Two plastic gears turn freely, one above the other, on a fixed axle in a micro servo. Design the axle.

Heights are from the thrust face on the deck:
- both gears have 0.8 mm bores and occupy 0.04 to 6.24 mm;
- the deck and its boss offer 1.96 mm of depth below the face for holding the axle;
- the upper case starts at 6.28 mm and can steady the tip, which must stay below 7.4 mm;
- at a stall, the upper gear's output teeth push it sideways with about 23 N, centred at 5.0 mm;
- the gears turn at up to about 2,500 rpm, in grease.

The servo may be stored in damp sheds. 100,000 axles are needed yearly.

Treated as a beam between deck and upper case, 6.28 mm apart, the axle sees 23 × 5.0 × 1.28 / 6.28 = 23 N·mm. At 0.78 mm diameter that is about 500 MPa, taking the force as a point load. Soft stainless steel could bend, so I use 420, which can be hardened and still resists damp.

The diameter leaves 0.02 mm of play in the gears. One plain diameter from end to end lets the pin be cropped from wire, hardened and ground, with no shoulder to turn.

It is 9 mm long: 1.66 mm sits in the deck, and the tip reaches 7.34 mm, which gives the upper case 1.06 mm to hold. Both ends have 0.08 mm chamfers, so the pin starts straight in its hole and the gears and upper case slide on without being scraped.

The part in CadQuery (millimetres):

```python
"""Pin A, the axle. Its lower end is z = 0, which sits 1.66 mm below the thrust face on the deck."""

import cadquery as cq

PLAY = 0.02
PIN_BORE = 0.8
PIN_CHAMFER = 0.08
PIN_D = PIN_BORE - PLAY
PIN_A_LENGTH = 9
length = PIN_A_LENGTH

pin = (
    cq.Workplane("XY")
    .circle(PIN_D / 2)
    .extrude(length)
    .edges("%CIRCLE")
    .chamfer(PIN_CHAMFER)
)

result = pin
```
